Behind the spar of a drone's rear wing, the upper and lower skins are two plies of laminate, 0.4 mm together, with 2 mm foam between them, and they must not buckle towards each other at 3 g. The bay in question lies between two ribs, whose facing sides are 374.5 and 1,018 mm from the aircraft's centre line. Measured aft from the nose, one supporting web already runs at 2,190 mm at the inner rib and 2,200 mm at the outer. The skins' foam ends at about 2,351 and 2,301 mm. Around 70% of the chord the skins' inner faces stand about 38 mm apart at the inner rib and 19 mm at the outer. Provide the further support that this bay needs; each aircraft has a port and a starboard bay, so 120 a year.

The support only has to keep two light skins at their distance; the spar carries the wing's bending. That makes resistance to bowing sideways, for its mass, the measure. Plywood is stiffer for its mass in plain compression, but 8 mm of foam at 52 kg/m³ weighs as much as only 0.6 mm of plywood, which would bow far more easily; so rigid foam does better than plywood here.

I put one straight web about midway between the existing web and the end of the skins' foam, from 2,260 mm at the inner rib to 2,255 mm at the outer. It cuts the wide unsupported strip roughly in half.

The web is 8 mm thick, which lets it stand up by itself during assembly and gives the glue a useful width. It is 641 mm long and stops 1 to 1.5 mm short of each rib. Its upper and lower edges follow the skins' inner faces, tapering from about 36.5 to 18 mm, with a gap for glue. That gap is 0.05 mm at the web's after face, but the skins slope and the edges are cut square, so at the forward face it opens to about 1.5 mm on top and 0.4 mm below. The web must therefore be bedded in thickened epoxy paste that fills the wedge; a thin glue would hold it along one corner only. The outline is flat, so the laser cuts it from sheet, and the same piece turned over serves the other wing.

The model, in CadQuery:

```python
"""Rear second stringer, drawn in its own plane as for the port wing.

x runs outboard from its inner end, which lies 376 mm from the centre line and 2,260 mm aft of the nose; y is the height above the ground,
so the web lies between about y = 469 and 510; z points forward from the middle of its thickness."""

from math import hypot, sqrt
import cadquery as cq

WING_WALL, CORE_T = 0.4, 2  # two plies in the wings, and the rigid foam in their wide panels and in the fuselage's sides
EDGE = 1.2  # half the thickness of a trailing edge
FIT = 0.05  # between a frame or rib and the skin that it is bonded to
REAR_ROWS = [(200, 1858, 2462, 60, 28), (290, 1927, 2428, 49, 24), (460, 1994, 2384, 37, 19), (600, 2018, 2356, 31, 17), (850, 2050, 2338, 26, 15),
             (1030, 2070, 2333, 24, 14), (1530, 2100, 2323, 20, 11.5), (1940, 2110, 2318, 18, 10), (2350, 2121, 2312, 16, 9),
             (2450, 2138, 2311, 13.5, 8), (2510, 2190, 2311, 8.5, 5.5), (2538, 2258, 2312, 4, 3), (2550, 2300, 2312, 1.5, 1.5)]
REAR_Z, REAR_RISE, REAR_PITCH = 490, 0.026, 0.035  # 1.5 degrees of dihedral, 2 of incidence


def along(rows, s):
    """The row at station s, on fair curves that pass through the given rows and never overshoot them."""
    keys = [r[0] for r in rows]
    k = max([0] + [i for i, key in enumerate(keys[:-1]) if key <= s])
    step = keys[k + 1] - keys[k]
    t, out = (s - keys[k]) / step, []
    for c in range(1, len(rows[0])):
        rate = lambda i: (rows[i + 1][c] - rows[i][c]) / (keys[i + 1] - keys[i])

        def slope(i):
            if i in (0, len(rows) - 1):
                return rate(min(i, len(rows) - 2))
            p, q, a, b = rate(i - 1), rate(i), keys[i] - keys[i - 1], keys[i + 1] - keys[i]
            return 3 * (a + b) / ((a + 2 * b) / p + (2 * a + b) / q) if p * q > 0 else 0

        out.append((1 + 2 * t) * (1 - t) ** 2 * rows[k][c] + t * (1 - t) ** 2 * step * slope(k)
                   + t * t * (3 - 2 * t) * rows[k + 1][c] + t * t * (t - 1) * step * slope(k + 1))
    return out


def steps(a, b, count):
    return [a + (b - a) * k / count for k in range(count + 1)]


def crowded(a, b, count, first=0.0):
    """Stations from a to b that crowd toward the first end, where the shape turns fastest."""
    return [a + (b - a) * (t - first * t * (1 - t) ** 2) for t in steps(0, 1, count)]


def thickness(t):
    """The NACA four-digit thickness curve at t squared of the chord; 1 at its crest, 0 at both ends."""
    return 10 * (0.2969 * t - 0.126 * t ** 2 - 0.3516 * t ** 4 + 0.2843 * t ** 6 - 0.1036 * t ** 8)


def skin(s, y, side):
    """How far the skin stands off the chord at y."""
    lead, trail, up, down = along(REAR_ROWS, s)
    t = sqrt(min(max((y - lead) / (trail - lead), 0), 1))
    high = up if side > 0 else down
    return (high - 0.3 * EDGE) * thickness(t) + EDGE * t * t


def height(s, y, side, inset):
    """How far a face that lies inset inside the skin stands off the chord at y."""
    return skin(s, y, side) - inset * sqrt(1 + (skin(s, y + 0.5, side) - skin(s, y - 0.5, side)) ** 2
                                           + (skin(s + 0.5, y, side) - skin(s - 0.5, y, side)) ** 2)


def meet(plane, x, z, side, inset):
    """The y, in that upright plane's terms, at which a face that lies inset inside the skin passes x and z."""
    s, at, _ = plane.toWorldCoords((x, 0, z)).toTuple()
    chord = REAR_Z + REAR_RISE * (s - REAR_ROWS[0][0]) - REAR_PITCH * (at - REAR_ROWS[0][1])
    return chord + side * height(s, at, side, inset)


def across(plane, x, t, under=0.0):
    """Where the inside of the skins, or of a layer under them, bounds a plate of thickness t on that plane, at its x: the lower and the upper y."""
    lower, upper = ([meet(plane, x, z, side, WING_WALL + FIT + under) for z in (-t / 2, t / 2)] for side in (-1, 1))
    return max(lower), min(upper)


STRINGER_T = 8  # webs of rigid foam that keep the skins from buckling behind the spar
START, END = (376, 2260), (1017, 2255)


def upright(start, end):
    (x0, y0), (x1, y1) = start, end
    return cq.Plane(origin=(x0, y0, 0), xDir=(x1 - x0, y1 - y0, 0), normal=(y1 - y0, x0 - x1, 0))


plane = upright(START, END)
xs = crowded(0, hypot(END[0] - START[0], END[1] - START[1]), 12, 0.4)
bounds = [across(plane, x, STRINGER_T, CORE_T + FIT) for x in xs]
lower = [(x, b[0]) for x, b in zip(xs, bounds)]
upper = [(x, b[1]) for x, b in zip(xs, bounds)][::-1]
parameters = list(range(len(xs)))

result = (
    cq.Workplane("XY")
    .spline(lower, parameters=parameters)
    .lineTo(*upper[0])
    .spline(upper, parameters=parameters)
    .close()
    .extrude(STRINGER_T / 2, both=True)
)
```
